- Joins the rear of a robot's lift frame to its hinged chassis, one link each side, so that the frame can follow the chassis without locking it.
- Lower pin on the chassis is the datum. The upper pin, on the lift frame, stands 90 mm straight above it, parallel.
- Both pins are 24.98 mm in diameter. Each leaves 21.3 mm between its member's face and the underside of its 36 mm head.
- The house bush is flanged: 28 mm outside, 16.5 long overall, flange 35 by 1.5. End play: 0.4 mm at each face.
- Load: up to 3.5 kN pushing the pins together, briefly 0.5 kN apart. Swing under 2 degrees, no lubrication.
- Chassis lies 34 mm below the lower pin.
- 2,000 a year, dry indoor use.

A flat strut with two bushed eyes does this job. The pin leaves 21.3 mm; taking off the bush's 1.5 mm flange and two gaps of 0.4 gives a link 19 thick. Plate sold as 20 varies by more than those gaps, so I laser-cut S355 and face both sides to 19, then bore both eyes to 28 for pressed bushes. Zinc keeps off rust.

The outline is a plain slot shape, 48 wide with round ends. It leaves 10 mm of steel round each bore and ends 24 below the lower pin, inside the 34 allowed.

Across an eye there are 2 x 10 x 19 = 380 mm², so 3.5 kN makes about 9 MPa. The bush bears on 25 x 15 mm, also about 9 MPa. Strength therefore decides little here: the pin's length sets the thickness, and the bush's diameter most of the width.

CAD program (FreeCAD, mm):

```python
"""Swing link, drawn lying flat: the lower pin's axis is z, the upper pin lies toward +y, and z = 0 is the middle of the thickness."""

import FreeCAD as App
import Part
from FreeCAD import Vector

HINGE_Z = 168
EYE_R = 24
CHEEK_T = 19
LINK_Z = 78
BUSH_D = 28
LEAD_IN = 0.5


def seated(point, d, depth):
    """A reamed or bored seat with its lead-in."""
    r = d / 2
    bottom = point - Vector(0, 0, depth)
    lead = Vector(0, 0, LEAD_IN)
    bore = Part.makeCylinder(r, depth - 2 * LEAD_IN, bottom + lead)
    lower = Part.makeCone(r + LEAD_IN, r, LEAD_IN, bottom)
    upper = Part.makeCone(r, r + LEAD_IN, LEAD_IN, point - lead)
    return bore.multiFuse([lower, upper])


LINK_EYES = [(0, 0), (0, HINGE_Z - LINK_Z)]


def link_profile(z):
    top = LINK_EYES[1][1]
    a = Vector(-EYE_R, 0, z)
    b = Vector(EYE_R, 0, z)
    c = Vector(EYE_R, top, z)
    d = Vector(-EYE_R, top, z)
    edges = [
        Part.Arc(a, Vector(0, -EYE_R, z), b).toShape(),
        Part.LineSegment(b, c).toShape(),
        Part.Arc(c, Vector(0, top + EYE_R, z), d).toShape(),
        Part.LineSegment(d, a).toShape(),
    ]
    return Part.Face(Part.Wire(edges))


link = link_profile(-CHEEK_T / 2).extrude(Vector(0, 0, CHEEK_T))
for x, y in LINK_EYES:
    link = link.cut(seated(Vector(x, y, CHEEK_T / 2), BUSH_D, CHEEK_T))

result = link.removeSplitter()
Part.show(result)
```
